A circuit breaker truck is drawn into its cabinet by a screw. The screw's nut sits on an upright wall of 5 mm steel under the truck's 8 mm steel deck. One piece on each side of the nut has to tie wall and deck together.

- It stands behind the wall. For each piece the wall has two Ø11 holes for M10 bolts, 50 mm apart and 16 mm below the deck, and is bolted from the front only.
- The middle of each pair of holes lies 92 mm from the screw's axis, which runs 35 mm below the deck. The nut's flange reaches 47 mm from that axis.
- If the truck jams, the screw can push or pull the wall with 9.8 kN, shared by the two pieces.
- With the breaker closed, contact springs lift the deck with 7800 N, of which about 2600 N reaches its front edge.
- Dry indoor use; 800 pieces a year.

The piece must pass 4.9 kN from the wall into the deck and also hold the deck down. A block does both: S235 flat bar, 10 mm thick, 80 wide and 30 high, sawn off, bevelled, tapped and welded under the deck. It is then powder coated together with the case.

The thrust acts at the screw's axis, 35 mm below the weld, and the thin wall can pass its whole moment on to the blocks. Over the root of 80 × 10 mm that gives 4900 × 35 / 1333 = 129 MPa, which mild steel bears, since it yields at 235.

The weld is the weak spot. The wall lies flat on the block's front right up to the deck, so a fillet has no room there, and one of 5 mm along the back alone would be bent open at its root when the screw pushes: over its throat of 80 × 3.5 mm the moment gives 4900 × 35 / 163, or about 1050 MPa. So the block's upper front edge has a bevel of 5 mm at 45° over the whole 80 mm, welded full but not beyond the front face, with a 5 mm fillet along the back. The two welds, some 9 mm apart, then carry 4900 × 35 / 9 = 19 100 N each, or 68 MPa over a throat of 3.5 mm, which they bear.

The wall is bolted from the front only, so the two holes are threaded M10 right through and no nut has to be held behind them. The 10 mm of thickness gives between six and seven turns of thread.

At 80 mm wide, the block ends 52 mm from the screw's axis and clears the nut's flange by 5 mm.

The part in CadQuery (millimetres):

```python
"""Deck cleat. One on each side of the nut leads the racking thrust into the deck, and holds the deck down against the contact springs"""

import cadquery as cq

case_top = 690
deck_t = 8
deck_under = case_top - deck_t
cleat_size, cleat_bolts = (10, 80, 30), [(-25, 666), (25, 666)]
cleat_bevel = 5  # takes the front weld, which must not stand out, since the wall lies flat on this face

thick, wide, high = cleat_size
result = (
    cq.Workplane("YZ", origin=(-thick, 0, 0))
    .moveTo(0, -high / 2)
    .rect(wide, high)
    .pushPoints([(y, z - deck_under) for y, z in cleat_bolts])
    .circle(10 / 2)
    .extrude(thick)
    .faces(">X")
    .edges(">Z")
    .chamfer(cleat_bevel)
)
```
